- Links the middle of a U-shaped stainless tube to a pivot pin. The tube pushes a patient's leg support.
- Datum: the tube's axis. The tube is 18 mm in diameter with a 1.5 mm wall, straight for 146 mm about its middle.
- Pin axis: parallel to the tube, 42 mm from it.
- On the pin sits a 4 mm plate with a rounded end of 10 mm radius and a 1 mm bush flange on each face. It needs 0.2 mm of play per side and swings about 60°.
- The pin is a shoulder screw: 8 mm shoulder, 12 mm long, M6 thread 6 mm long.
- Load: 392 N at the pin, in any direction square to it; 756 N at the motor's peak.
- Stays on the tube for life, in sight, and is wiped with disinfectant.
- 400 a year.

The tube's wall is thin, so the load has to enter it over a length. A saddle 70 mm long and 16 mm wide fits under the tube and is TIG welded along both edges. The seams lie 36 mm from the pin, so 392 N square to the stem brings them 14 N m. They are some 13 mm apart, so each carries about 15 N per mm.

Stainless 304 welds to the tube and polishes with it. Saddle, stem and fork are one investment casting. Milling that from bar would cut most of it away.

The slot is 6.4 mm wide: plate, two flanges and the play. Its floor is 26 mm from the pin, well clear of the plate's 10 mm end. One cheek is 6 mm thick and tapped M6 for the screw's whole thread. The other is 5.3 mm and reamed to 8 mm, which leaves 0.3 mm under the screw's head, so tightening cannot pinch the fork. At the slot's floor the thinner cheek sees 196 N x 26 mm, or 23 MPa.

CAD program (OpenSCAD, mm):

```openscad
// Strut clevis. Its saddle is TIG welded under the strut's middle.

$fn = 96;

STRUT_LENGTH = 291;
BLADE_T = 4;
PIN_D = 8;
BUSH_FLANGE = 1;
SIDE_PLAY = 0.2;
PLATE_T = 6;
EYE_R = 8;
BLADE_GAP = BLADE_T + 2 * (BUSH_FLANGE + SIDE_PLAY);
STRUT_SHOULDER = 12;
HEAD_PLAY = 0.3;
STRUT_D = 18;
STRUT_DEPTH = 249;
SADDLE_W = 70;
SADDLE_T = 3;
SADDLE_H = 16;
SADDLE_START = 6;
SCREW_D = 6;

CLEVIS_REACH = STRUT_LENGTH - STRUT_DEPTH;
CLEVIS_HALF = BLADE_GAP / 2 + PLATE_T;
CLEVIS_HEAD = STRUT_SHOULDER - HEAD_PLAY - BLADE_GAP / 2;
CLEVIS_ROOT = STRUT_D / 2 + SADDLE_T + 4;

eps = 0.01;

module saddle() {
    translate([SADDLE_START, -SADDLE_W / 2, -SADDLE_H / 2])
        cube([STRUT_D / 2 + SADDLE_T - SADDLE_START, SADDLE_W, SADDLE_H]);
}

module ears() {
    translate([0, CLEVIS_HALF, 0])
        rotate([90, 0, 0])
            linear_extrude(CLEVIS_HEAD + CLEVIS_HALF) {
                translate([CLEVIS_REACH, 0])
                    circle(EYE_R);
                translate([STRUT_D / 2, -EYE_R])
                    square([CLEVIS_REACH - STRUT_D / 2, 2 * EYE_R]);
            }
}

// A shoulder screw passes the ear on the -y side and is screwed into the other.
module clevis_holes() {
    translate([CLEVIS_REACH, 0, 0]) {
        rotate([90, 0, 0])
            cylinder(d = PIN_D, h = CLEVIS_HEAD + eps);
        rotate([-90, 0, 0])
            cylinder(d = SCREW_D, h = CLEVIS_HALF + eps);
    }
}

module clevis() {
    difference() {
        union() {
            saddle();
            ears();
        }
        translate([CLEVIS_ROOT, -BLADE_GAP / 2, -SADDLE_H])
            cube([CLEVIS_REACH, BLADE_GAP, 2 * SADDLE_H]);
        rotate([90, 0, 0])
            cylinder(d = STRUT_D, h = 2 * SADDLE_W, center = true);
        clevis_holes();
    }
}

clevis();
```
